- Stationary core of a bicycle front hub: carries two bearings and joins two screwed end caps. 20,000 a year.
- Positions run from the face where the first cap's flat floor meets this part (x = 0). A shim ring, 13 x 16 mm, meets the other end at x = 93 ± 0.03.
- Bearings: bores 16.992 to 17.000 mm, at x = 9.35 to 14.35 and 78.85 to 83.85. They slide on over either end without a press.
- Caps: internal threads M17 x 0.5 at x = 0.9 to 7.35 and 85.95 to 92.4; pilot bores 17 H7 at x = 8.15 to 9.35 and 83.95 to 85.15. The second cap can sit 0.25 mm either way.
- A 5 mm skewer passes through and enters a 13 mm funnel in each cap.
- Loads: 7 kN compression; 500 N sideways at each end, 6 mm outside the end face. The caps yield at 276 MPa.
- Rain, road salt. Mass limit 30 g.

Steel in this shape would weigh about 68 g, so I use drawn 7075-T6 tube with a 13 mm bore, matching the funnels. It comes to 24 g.

The bearings have to pass the threads, so the crests are 16.95 mm and the seat between them is ground to finish at 16.983 to 16.994 mm over the anodising. Each end starts with a plain nose, 16.2 mm across and 1 mm long. It lies below the thread's root and finds the cap's thread first.

Behind each thread a relief 16 mm across gives the threading tool room to run out, and its 45° flank guides the bearing onto the seat. This is the weakest section: 7 kN on 68 mm² is 102 MPa, and bending adds about 29 MPa. The end faces, after their chamfers, keep 56 mm², so they press on the first cap and the shim with 125 MPa.

Both ends are alike, so the axle cannot go in the wrong way round.

CAD program (OpenSCAD, mm):

```openscad
// Axle; z = 0 is its middle, so the end faces at x = 0 and x = 93 lie at z = -46.5 and z = 46.5.

$fn = 96;

EDGE = 0.3;  // chamfers and edge radii
BREAK = 0.1;  // edges of narrow faces
THREAD_D = 17;
CREST_D = 16.95;  // class 6g, so the bearings pass over it; the exposed turns are drawn plain
AXLE_D = 16.99;  // 17 g6 over the anodising, for 6803 bearings (17 x 26 x 5)
AXLE_BORE = 13;
AXLE_L = 93;
NOSE_D = 16.2;  // a plain end below the root, which enters the cap's thread first
NOSE_L = 1;
RELIEF_D = 16;
RELIEF_R = 0.5;
THREAD_L = 7.1;  // from the end to the middle of the relief
END_Z = AXLE_L / 2;
RELIEF_Z = END_Z - THREAD_L;
LEAD_IN = (CREST_D - NOSE_D) / 2;

seat_d = AXLE_D;

vee_tip = RELIEF_D / 2 - RELIEF_R * (sqrt(2) - 1);
vee_h = THREAD_D - RELIEF_D;

eps = 0.01;

// Bearing seat, threaded end and nose
module seat() {
    square([seat_d / 2, RELIEF_Z]);
}

module thread() {
    polygon([
        [0, 0],
        [CREST_D / 2, 0],
        [CREST_D / 2, END_Z - NOSE_L - LEAD_IN],
        [CREST_D / 2 - LEAD_IN, END_Z - NOSE_L],
        [0, END_Z - NOSE_L]
    ]);
}

module nose() {
    polygon([
        [0, 0],
        [NOSE_D / 2, 0],
        [NOSE_D / 2, END_Z - BREAK],
        [NOSE_D / 2 - BREAK, END_Z],
        [0, END_Z]
    ]);
}

module bore() {
    polygon([
        [-eps, -eps],
        [AXLE_BORE / 2, -eps],
        [AXLE_BORE / 2, END_Z - EDGE],
        [AXLE_BORE / 2 + EDGE + eps, END_Z + eps],
        [-eps, END_Z + eps]
    ]);
}

// Relief; its 45 degree flank leads the bearing onto the seat
module relief() {
    polygon(concat(
        [for (a = [135 : 7.5 : 225])
            [RELIEF_D / 2 + RELIEF_R + RELIEF_R * cos(a), RELIEF_Z + RELIEF_R * sin(a)]],
        [
            [vee_tip + vee_h, RELIEF_Z - vee_h],
            [vee_tip + vee_h, RELIEF_Z + vee_h]
        ]
    ));
}

module half_profile() {
    difference() {
        union() {
            seat();
            thread();
            nose();
        }
        bore();
        relief();
    }
}

module axle() {
    rotate_extrude()
        union() {
            half_profile();
            mirror([0, 1]) half_profile();
        }
}

axle();
```
